- Datum: servo body's centre at its base, x towards output, z up, mm. This part closes a model-car servo's gear room and mounts the servo.
- Middle housing: joint at z=26.6, lip 37.9×17.9, 1.1 high.
- Car's plate: touches at z=29, opening 41×20.7, holes Ø4.5 on 48×10.
- Bearing Ø10×2.5, underside z=36, x=10.1, 61 N. Its Ø5.9 shaft ends at z=42.8; 3 mm must show.
- Ø1.5 pins: x=−0.9 to z=36.6, 80 N; x=−10.15 to z=37.3. Gears end below at z=34 (in a Ø5.2 pocket) and z=35.5; float 0.25.
- Wheels: Ø14.9, x=−0.9, top z=35.5; Ø17.3, x=10.1, top z=32.4, its lug 2.6 wide, radius 7.3, top z=34.3. Stop the lug at ±97°, 100 N.
- 2 mm screws: four from below at ±17.8/±7.8, tips z=31.3; two countersunk, Ø3.6, from above at 3.1/±8, heads z=37.9.
- Label 10.4×15.6×0.2.
- Dust, damp, grease; 50,000 yearly.

Bearing, pins and stops all load this part, so it is moulded in glass-filled nylon, PA6-GF30, with the gear room formed by one core.

The bearing's seat has 0.06 mm of play, taken up by six crush ribs. The middle pin stands 2.35 mm deep; past the lead-in, its 80 N gives 80 / (1.5 x 2.05) = 26 MPa. The other pin ends only 0.2 mm below the cover's top at z = 37.5. The label's pad is therefore raised to z = 38.4, which leaves 0.8 mm of roof above that socket.

Each stop hangs from the ceiling between the side wall and a gusset, so the lug's 100 N doesn't bend a free tongue. The four lower screws reach 4.7 mm into corner posts. The two upper ones pass the gears between ribs on the side walls.

The ears are 2.5 mm thick with a low rib along the middle. Their holes are slotted to the ends. The boss ends at z = 39.4 and leaves 3.4 mm of shaft showing.

CAD program (CadQuery, mm):

```python
"""Top case."""

import math
import cadquery as cq

LENGTH, WIDTH, HEIGHT = 40.2, 20.2, 39.4
OUTPUT_FROM_END = 10
CORNER_R = 0.6
DRAFT = 0.5
WALL = 1.2
EDGE_R = 0.3
BOSS_EDGE_R = 0.2
LEAD_IN = 0.3
HIGH_SEAM = 26.6
TOP_LENGTH, TOP_WIDTH, TOP_WALL = 40.0, 20.0, 1.0  # follows the middle case's draft
SHOULDER_Z, SHOULDER_END_Z = 35.7, 33.6  # level over the output half, falling to the motor end
COVER_Z, COVER_WIDTH, COVER_ROUND_D, COVER_BLEND_R, COVER_DRAFT = 37.5, 18.0, 19.2, 3, 1
SLOPE_TOP_X, SLOPE_FOOT_X, SLOPE_FOOT_Z = -14.7, -19.5, 34.1
PANEL_WIDTH, PANEL_DEPTH, PANEL_BORDER, PANEL_R = 15.2, 0.3, 0.6, 0.5
PAD_X, PAD_LENGTH, PAD_WIDTH, PAD_Z = -7.5, 11.8, 17.0, 38.4
LABEL_LENGTH, LABEL_WIDTH, LABEL_R, LABEL_T, LABEL_PLAY = 10.4, 15.6, 1.2, 0.2, 0.1
BOSS_D, BOSS_Z, BOSS_STEP_D, SHAFT_HOLE_D = 13.2, 39.0, 11.4, 6.3
BOSS_RIBS, BOSS_RIB_T, BOSS_RIB_R, BOSS_RIB_HIGH, BOSS_RIB_LOW = 6, 0.9, 8.3, 38.7, 37.9
EAR_SPAN, EAR_WIDTH, EAR_Z, EAR_T, EAR_R = 54.4, 19.6, 29.0, 2.5, 1.8
MOUNT_PITCH_X, MOUNT_PITCH_Y, MOUNT_D, MOUNT_SLOT = 48.0, 10.0, 4.5, 2.6  # standard servo bay, holes 48 x 10
EAR_RIB_SPAN, EAR_RIB_T, EAR_RIB_H = 50.4, 1.2, 1.0
SCREW_D = 2.0
PILOT_D = 1.65
CLEAR_D = 2.25
CASE_SCREW_X = 17.8
CASE_SCREW_Y = 7.8
POST_R = 2.05
TOP_SCREW_X, TOP_SCREW_Y, TOP_SCREW_Z, TOP_HEAD_D, TOP_HEAD_LAND = 3.1, 8.0, 37.9, 3.6, 0.2
SCREW_BOSS_D = 3.6
CHEEK_T, CHEEK_DEPTH = 1.0, 1.1  # the ribs between which a top screw passes the gears
CHEEKS_W = CLEAR_D + 2 * CHEEK_T
PIN_CENTRES = 9.25
OUTPUT_CENTRES = 11.0
OUTPUT_X = LENGTH / 2 - OUTPUT_FROM_END
MIDDLE_X = OUTPUT_X - OUTPUT_CENTRES
END_X = MIDDLE_X - PIN_CENTRES
GEAR_3_Z = 27.7
GEAR_3_HUB_Z = 34.0
OUTPUT_Z, OUTPUT_FACE = GEAR_3_Z, 4.7
GEAR_TOP, END_PLAY = 35.5, 0.25
PIN_D = 1.5
PIN_BOSS_D = 3.4
END_BOSS_D = 3.0
SEAT_PLAY, SOCKET_PLAY = 0.06, 0.02  # of the bearing's moulded seat, and of the pins' sockets
CRUSH_R, CRUSH_GRIP, LIGHT_GRIP = 0.4, 0.04, 0.01  # the ribs that take up that play
MIDDLE_PIN_Z, MIDDLE_PIN_L = 22.1, 14.5  # 2 deep in the middle housing and 2.35 in the top case, whose socket takes 80 N at stall: 26 MPa
END_PIN_Z, END_PIN_L = 27.3, 10
BEARING_D = 10
BEARING_W = 2.5
BEARING_Z = 36.0
LUG_W = 2.6
STOP_T = 1.2
STOP_R, STOP_GUSSET_L = 5.4, 2.0
TRAVEL, OVERTRAVEL = 90, 7  # the controller's travel to each side, and how far the stops lie beyond it; the sensor ends at 110
STOP_ANGLE = TRAVEL + OVERTRAVEL
CASE_SCREWS = [(sx * CASE_SCREW_X, sy * CASE_SCREW_Y) for sx in (-1, 1) for sy in (-1, 1)]
TOP_SCREWS = [(TOP_SCREW_X, sy * TOP_SCREW_Y) for sy in (-1, 1)]


def up(z, x=0):
    """A level workplane whose features grow upward."""
    return cq.Workplane("XY", origin=(x, 0, z))


def down(z):
    """A level workplane whose features grow downward."""
    return cq.Workplane(cq.Plane(origin=(0, 0, z), xDir=(1, 0, 0), normal=(0, 0, -1)))


def polar(r, angle):
    return r * math.cos(angle), r * math.sin(angle)


def radial(angle=0):
    """An upright workplane through the output axis."""
    return cq.Workplane(cq.Plane(origin=(OUTPUT_X, 0, 0), xDir=(*polar(1, angle), 0), normal=(*polar(1, angle - math.pi / 2), 0)))


def rounded(length, width, r):
    """A rectangle with round corners."""
    return cq.Sketch().rect(length, width).vertices().fillet(r).reset()


def ribbed(d, play, grip):
    """A bore that centres a round part of diameter d on six crush ribs; grip is each rib's interference."""
    return (
        cq.Sketch()
        .circle((d + play) / 2)
        .parray(d / 2 + CRUSH_R - grip, 0, 360, 6)
        .circle(CRUSH_R, mode="s")
        .reset()
    )


def draft(prism, angle):
    """An upright prism with round corners, its walls made to lean in by angle from the foot up."""
    foot = prism.faces("<Z").val()
    rise = prism.faces(">Z").val().Center() - foot.Center()
    lean = rise.Length * math.tan(math.radians(angle))
    faces, rim = [foot], []
    for wall in prism.faces("not |Z").vals():
        for edge in cq.Workplane(obj=wall).edges("<Z").vals():
            low = [edge.startPoint(), edge.positionAt(0.5), edge.endPoint()]
            high = [p + rise - wall.normalAt(p) * lean for p in low]
            if edge.geomType() == "LINE":
                rim.append(cq.Edge.makeLine(high[0], high[2]))
                outline = cq.Wire.makePolygon([low[0], low[2], high[2], high[0]], close=True)
                faces.append(cq.Face.makeFromWires(outline))
            else:
                rim.append(cq.Edge.makeThreePointArc(*high))
                centre = edge.arcCenter()
                axis = (low[0] - centre).cross(low[1] - centre)
                turn = math.degrees(edge.Length() / edge.radius())
                section = cq.Wire.makePolygon([low[0], high[0], centre + rise, centre], close=True)
                corner = cq.Solid.revolve(cq.Face.makeFromWires(section), turn, centre, centre + axis.normalized())
                faces.append(cq.Workplane(obj=corner).faces("%CONE").val())
    faces.append(cq.Face.makeFromWires(cq.Wire.assembleEdges(rim)))
    return cq.Workplane(obj=cq.Solid.makeSolid(cq.Shell.makeShell(faces)))


def shoulder_profile(drop):
    """Side view of the top case up to its shoulder, lowered by drop."""
    end = LENGTH / 2
    return (
        cq.Workplane("XZ")
        .moveTo(-end, SHOULDER_END_Z - drop)
        .lineTo(-end, HIGH_SEAM)
        .lineTo(end, HIGH_SEAM)
        .lineTo(end, SHOULDER_Z - drop)
        .lineTo(0, SHOULDER_Z - drop)
        .tangentArcPoint((-end, SHOULDER_END_Z - drop), relative=False)
        .close()
    )


def over_slope(z, inset=0):
    """The space over the cover's slope, whose top edge is at height z."""
    slope = cq.Plane(origin=(SLOPE_TOP_X, 0, z), xDir=(0, 1, 0), normal=(SLOPE_FOOT_Z - COVER_Z, 0, SLOPE_TOP_X - SLOPE_FOOT_X))
    return cq.Workplane(slope).workplane(offset=-inset).rect(2 * LENGTH, 2 * LENGTH).extrude(LENGTH)


def gear_cover(inset):
    """The raised cover, round about the shaft and sloping at the motor end; with an inset, the room in it."""
    foot_z, top_z = EAR_Z + EAR_T, COVER_Z - inset
    end_x, side_y, round_r = SLOPE_FOOT_X + inset, COVER_WIDTH / 2 - inset, COVER_ROUND_D / 2 - inset
    # The blends between the straight sides and the round end
    blend_y = side_y + COVER_BLEND_R
    blend_dx = math.sqrt((round_r + COVER_BLEND_R) ** 2 - blend_y**2)
    share = round_r / (round_r + COVER_BLEND_R)
    blend_x, round_x, round_y = OUTPUT_X - blend_dx, OUTPUT_X - blend_dx * share, blend_y * share
    cover = (
        up(foot_z)
        .moveTo(end_x, -side_y)
        .lineTo(blend_x, -side_y)
        .tangentArcPoint((round_x, -round_y), relative=False)
        .tangentArcPoint((round_x, round_y), relative=False)
        .tangentArcPoint((blend_x, side_y), relative=False)
        .lineTo(end_x, side_y)
        .close()
        .extrude(top_z - foot_z, taper=COVER_DRAFT)
        .cut(over_slope(COVER_Z, inset))
    )
    if not inset:
        cover = cover.edges().filter(lambda e: e.BoundingBox().zmax > top_z - 0.01).fillet(EDGE_R)
    return cover


def slope_panel():
    """The room of the shallow panel in the cover's slope."""
    return (
        up(EAR_Z, (SLOPE_FOOT_X + SLOPE_TOP_X) / 2)
        .placeSketch(rounded(SLOPE_TOP_X - SLOPE_FOOT_X - 2 * PANEL_BORDER, PANEL_WIDTH, PANEL_R))
        .extrude(HEIGHT - EAR_Z)
        .intersect(over_slope(COVER_Z - PANEL_DEPTH))
    )


def ears():
    """Both mounting ears as one plate, each hole slotted to the end."""
    signs = [(sx, sy) for sx in (-1, 1) for sy in (-1, 1)]
    # each circle starts within its slot
    holes = [cq.Location((sx * MOUNT_PITCH_X / 2, sy * MOUNT_PITCH_Y / 2, 0), (0, 0, 1), 90 - 90 * sx) for sx, sy in signs]
    slots = [(sx * EAR_SPAN / 2, sy * MOUNT_PITCH_Y / 2) for sx, sy in signs]
    reach_y = MOUNT_PITCH_Y / 2 + MOUNT_SLOT
    plan = (
        rounded(EAR_SPAN, EAR_WIDTH, EAR_R)
        .push(holes)
        .circle(MOUNT_D / 2, mode="s")
        .reset()
        .push(slots)
        .rect(EAR_SPAN - MOUNT_PITCH_X, MOUNT_SLOT, mode="s")
        .reset()
        .clean()
        .vertices(cq.selectors.BoxSelector((-EAR_SPAN, -reach_y, -1), (EAR_SPAN, reach_y, 1)))
        .fillet(EDGE_R)
        .reset()
    )
    return draft(up(EAR_Z).placeSketch(plan).extrude(EAR_T), 2 * DRAFT)


def gear_room():
    """The inside of the top case, with its corner posts, the cheeks of the top screws and the stops left standing."""
    low, ceiling = OUTPUT_Z + OUTPUT_FACE + 0.3, COVER_Z - WALL
    headroom = shoulder_profile(WALL).extrude(WIDTH / 2, both=True).union(gear_cover(WALL))
    inner_width = TOP_WIDTH - 2 * TOP_WALL
    # each circle starts outside the room
    posts = [cq.Location((x, y, 0), (0, 0, 1), 0 if x > 0 else 180) for x, y in CASE_SCREWS]
    plan = (
        cq.Sketch()
        .rect(TOP_LENGTH - 2 * TOP_WALL, inner_width)
        .push(posts)
        .circle(POST_R, mode="s")
        .reset()
        .push([(TOP_SCREW_X, -inner_width / 2), (TOP_SCREW_X, inner_width / 2)])
        .rect(CHEEKS_W, 2 * CHEEK_DEPTH, mode="s")
        .reset()
        .clean()
        .vertices()
        .fillet(EDGE_R)
        .reset()
    )
    room = draft(up(HIGH_SEAM).placeSketch(plan).extrude(HEIGHT - HIGH_SEAM), DRAFT).intersect(headroom)
    for side in (-1, 1):  # the stops hang from the ceiling between side wall and gusset; each bears the 100 N of a stall
        lug = (
            radial(side * math.radians(STOP_ANGLE))
            .workplane(offset=-side * LUG_W / 2)
            .moveTo(STOP_R, low)
            .rect(WIDTH / 2, HEIGHT - low, centered=False)
            .extrude(-side * STOP_T)
        )
        back = LUG_W / 2 + STOP_T
        gusset = (
            radial(side * math.radians(STOP_ANGLE + 90))
            .workplane(offset=side * STOP_R)
            .polyline([(back, low), (back + STOP_GUSSET_L, ceiling), (back, ceiling)])
            .close()
            .extrude(side * STOP_T)
        )
        room = room.cut(lug).cut(gusset)
    return room


ceiling, ear_top = COVER_Z - WALL, EAR_Z + EAR_T

# Body, with its curved shoulder
case = (
    up(HIGH_SEAM)
    .placeSketch(rounded(TOP_LENGTH, TOP_WIDTH, CORNER_R))
    .extrude(HEIGHT - HIGH_SEAM, taper=DRAFT)
    .intersect(shoulder_profile(0).extrude(WIDTH, both=True))
)
case = (
    case.edges()
    .filter(lambda e: e.BoundingBox().zmin > ear_top and math.hypot(e.Center().x, e.Center().y) > 1)
    .fillet(EDGE_R)
)

# Ears: four slotted holes, and a rib on each ear
case = case.union(ears())
case = case.union(up(ear_top).slot2D(EAR_RIB_SPAN, EAR_RIB_T).extrude(EAR_RIB_H, taper=COVER_DRAFT))
case = (
    case.edges()
    .filter(lambda e: abs(e.Center().z - ear_top - EAR_RIB_H) < 0.01 and abs(e.Center().x) > LENGTH / 2)
    .fillet(EDGE_R)
)

# Gear cover, with the sunk panel in its slope, the label's pad and the screw bosses
case = case.union(gear_cover(0)).cut(slope_panel())
case = case.union(
    up(COVER_Z - EDGE_R, PAD_X)
    .placeSketch(rounded(PAD_LENGTH, PAD_WIDTH, EDGE_R))
    .extrude(PAD_Z - COVER_Z + EDGE_R, taper=COVER_DRAFT)
)
case = case.cut(
    up(PAD_Z - LABEL_T, PAD_X)
    .placeSketch(rounded(LABEL_LENGTH + 2 * LABEL_PLAY, LABEL_WIDTH + 2 * LABEL_PLAY, LABEL_R + LABEL_PLAY))
    .extrude(LABEL_T)
)
case = case.union(
    up(SHOULDER_Z - 0.5).pushPoints(TOP_SCREWS).circle(SCREW_BOSS_D / 2).extrude(COVER_Z - SHOULDER_Z + 0.5, taper=DRAFT)
)

# Stepped boss with its sloping, round-ended ribs
ribs = (
    up(COVER_Z, OUTPUT_X)
    .polarArray(BOSS_RIB_R / 2 + BOSS_STEP_D / 4, 0, 360, BOSS_RIBS)
    .slot2D(BOSS_RIB_R - BOSS_STEP_D / 2, BOSS_RIB_T)
    .extrude(BOSS_RIB_HIGH - COVER_Z)
)
over_ribs = (
    radial()
    .polyline([(BOSS_STEP_D / 2 + 0.2, BOSS_RIB_HIGH), (BOSS_RIB_R + 0.1, BOSS_RIB_LOW), (BOSS_RIB_R + 0.1, HEIGHT), (BOSS_STEP_D / 2 + 0.2, HEIGHT)])
    .close()
    .revolve(360, (0, 0, 0), (0, 1, 0))
)
case = case.union(ribs.cut(over_ribs))
for d, z in ((BOSS_D, BOSS_Z), (BOSS_STEP_D, HEIGHT)):
    case = case.union(
        up(COVER_Z, OUTPUT_X).circle(d / 2).extrude(z - COVER_Z, taper=COVER_DRAFT).edges(">Z").fillet(BOSS_EDGE_R)
    )

# Inside: bearing seat, pin sockets, stops and screw holes
case = case.cut(gear_room())
pad_t = ceiling - BEARING_Z
case = case.union(
    up(BEARING_Z)
    .pushPoints(TOP_SCREWS)
    .circle(SCREW_BOSS_D / 2 + 0.1)
    .extrude(pad_t)
    .union(up(BEARING_Z, OUTPUT_X).circle(BEARING_D / 2 + WALL).extrude(pad_t))
    .intersect(up(BEARING_Z).rect(LENGTH, COVER_WIDTH - WALL).extrude(pad_t))  # the screws' pads end within the cover's walls
)
seat_r, seat_top = BEARING_D / 2, BEARING_Z + BEARING_W
case = case.cut(up(BEARING_Z, OUTPUT_X).placeSketch(ribbed(BEARING_D, SEAT_PLAY, CRUSH_GRIP)).extrude(BEARING_W))
case = case.cut(  # lead-in, relief over the inner ring, and the shaft's hole
    radial()
    .polyline([
        (0, BEARING_Z), (seat_r + LEAD_IN, BEARING_Z), (seat_r - 0.7, BEARING_Z + LEAD_IN + 0.7), (seat_r - 0.7, seat_top + 0.1),
        (SHAFT_HOLE_D / 2, seat_top + 0.1), (SHAFT_HOLE_D / 2, HEIGHT), (0, HEIGHT),
    ])
    .close()
    .revolve(360, (0, 0, 0), (0, 1, 0))
)
for x, boss_d, hub, pin_top in ((MIDDLE_X, PIN_BOSS_D, GEAR_3_HUB_Z, MIDDLE_PIN_Z + MIDDLE_PIN_L), (END_X, END_BOSS_D, GEAR_TOP, END_PIN_Z + END_PIN_L)):
    mouth = hub + END_PLAY
    boss_h = ceiling - mouth
    boss_top_r = boss_d / 2 + boss_h * math.tan(math.radians(10))
    case = (
        case.union(cq.Workplane(obj=cq.Solid.makeCone(boss_d / 2, boss_top_r, boss_h, cq.Vector(x, 0, mouth))))
        .cut(up(mouth, x).placeSketch(ribbed(PIN_D, SOCKET_PLAY, LIGHT_GRIP)).extrude(pin_top + 0.1 - mouth))
        .cut(cq.Workplane(obj=cq.Solid.makeCone(PIN_D / 2 + 0.2, PIN_D / 2 - 0.1, LEAD_IN, cq.Vector(x, 0, mouth))))
    )
for x, y in CASE_SCREWS:  # each post is cored up to the wall above it
    depth = (SHOULDER_Z if x > 0 else SHOULDER_END_Z + 0.4) - WALL - HIGH_SEAM
    case = case.copyWorkplane(down(HIGH_SEAM)).pushPoints([(x, y)]).cskHole(PILOT_D, SCREW_D + 0.2, 90, depth)
case = case.cut(
    up(HIGH_SEAM).pushPoints(TOP_SCREWS).circle(CLEAR_D / 2 + 0.05).extrude(COVER_Z - HIGH_SEAM, taper=DRAFT)
)
head_h = (TOP_HEAD_D - SCREW_D) / 2
for x, y in TOP_SCREWS:
    head_foot = cq.Vector(x, y, TOP_SCREW_Z - TOP_HEAD_LAND - head_h)
    case = case.cut(cq.Workplane(obj=cq.Solid.makeCone(SCREW_D / 2, TOP_HEAD_D / 2, head_h, head_foot)))

result = case
```
